Two joints of a robot are driven by toothed belts, HTD 5M, 9 mm wide. One pulley design should fit both motors; 600 a year.

- First drive: driven pulley with 36 grooves, 67 mm away, belt 285 mm long. The motor must turn 1.5 times as fast as that pulley.
- Second drive: driven pulley with 24 grooves, 122.5 mm away, belt 365 mm long, equal speeds.

Both shafts are 14 mm thick with a 5 mm key, and stand out 28 and 25 mm from the motor's face. The belt's middle runs 21 and 18.5 mm from that face. Each driven pulley has a single flange, on the side away from the motor. The stronger motor peaks at 3.9 N m and reverses all the time. Low inertia helps. The drives run dry under sealed covers.

Both speed ratios give the same answer: 24 grooves. The pitch diameter is 24 × 5 / π = 38.2 mm, and the belt pulls with at most 3.9 N m / 19.1 mm = 204 N.

That is light work, so the pulley is aluminium, which keeps the inertia down. The key presses on it with 557 N over 13 × 2 mm, or 21 MPa, which 6061-T6 stands well.

One flange is enough. It sits on the motor's side, and the driven pulley's flange guards the other edge of the belt. It is 42 mm across and 1.5 mm thick. The toothed part is 11.5 mm long, for a 9 mm belt with some room to wander.

The blank is turned and the grooves are milled in from the open end. Their mouths are rounded by 0.5 mm to make room for the roots of the belt's teeth. An M4 set screw between the flange and the open end fixes the pulley along the shaft.

CAD program (CadQuery, mm):

```python
"""Motor pulley. Z runs along the shaft, away from the motor; Z = 0 is the flanged end, 14 mm from the motor's face in the first drive and 12 mm in the second."""

import math
import cadquery as cq

LEAD = 0.5  # lead-in chamfer
BELT_PITCH = 5
PITCH_LINE = 0.57
GROOVE_D = 3.2
GROOVE_DEEP = 2.2
TOOTH_TIP = 0.5
SMALL_TEETH = 24
PULLEY_WIDE = 13
PULLEY_FLANGE = 1.5
MIDDLE = (0, 0)
SHAFT = 14
KEY = 5
KEY_DEEP = 2.3
SET_SCREW = 4


def polar(r, angle, at=MIDDLE):
    return at[0] + r * math.cos(math.radians(angle)), at[1] + r * math.sin(math.radians(angle))


def swung(point, angle):
    """The point turned by that angle about the shaft."""
    return polar(point[1], angle + 90, polar(point[0], angle))


def pulley_r(count):
    return count * BELT_PITCH / math.tau - PITCH_LINE


def pulley_teeth(count):
    """Each groove runs out over the round tips of its two teeth, which leave room for the roots of the belt's teeth."""
    r = pulley_r(count)
    deepest, tip = r - GROOVE_DEEP + GROOVE_D / 2, r - TOOTH_TIP
    half = math.degrees(math.acos((deepest ** 2 + tip ** 2 - (GROOVE_D / 2 + TOOTH_TIP) ** 2) / (2 * deepest * tip)))
    u, v = polar(tip, half)
    lean = math.degrees(math.atan2(v, u - deepest))
    root = polar(GROOVE_D / 2, lean, (deepest, 0))
    bend = polar(TOOTH_TIP, (half + lean - 180) / 2, (u, v))

    step = 360 / count
    outline = cq.Workplane("XY", origin=(0, 0, PULLEY_FLANGE)).moveTo(*polar(r, -half))
    for k in range(count):
        angle = k * step
        outline = (
            outline
            .threePointArc(swung((bend[0], -bend[1]), angle), swung((root[0], -root[1]), angle))
            .threePointArc(polar(r - GROOVE_DEEP, angle), swung(root, angle))
            .threePointArc(swung(bend, angle), polar(r, angle + half))
            .threePointArc(polar(r, angle + step / 2), polar(r, angle + step - half))
        )
    return outline.close().extrude(PULLEY_WIDE - PULLEY_FLANGE)


PULLEY_SET_Z = (PULLEY_FLANGE + PULLEY_WIDE) / 2

count = SMALL_TEETH
bore = SHAFT

flange = (
    cq.Workplane("XY")
    .circle(round(2 * pulley_r(count) + 5) / 2)
    .extrude(PULLEY_FLANGE)
    .edges("%CIRCLE")
    .chamfer(0.3)
)

wheel = (
    flange.union(pulley_teeth(count))
    .cut(cq.Workplane("XY").circle(bore / 2).extrude(PULLEY_WIDE))
    .edges("%CIRCLE")
    .filter(lambda e: abs(e.radius() - bore / 2) < 0.01)
    .chamfer(LEAD)
)

# DIN 6885 keyway on +X
keyway = cq.Workplane("XY").box(bore / 2 + KEY_DEEP, KEY, PULLEY_WIDE, centered=(False, True, False))

set_screw = (
    cq.Workplane("XZ", origin=(0, pulley_r(count), PULLEY_SET_Z))
    .circle(SET_SCREW / 2)
    .extrude(pulley_r(count) - (bore / 2 - 1.5))
)

result = wheel.cut(keyway).cut(set_screw)
```
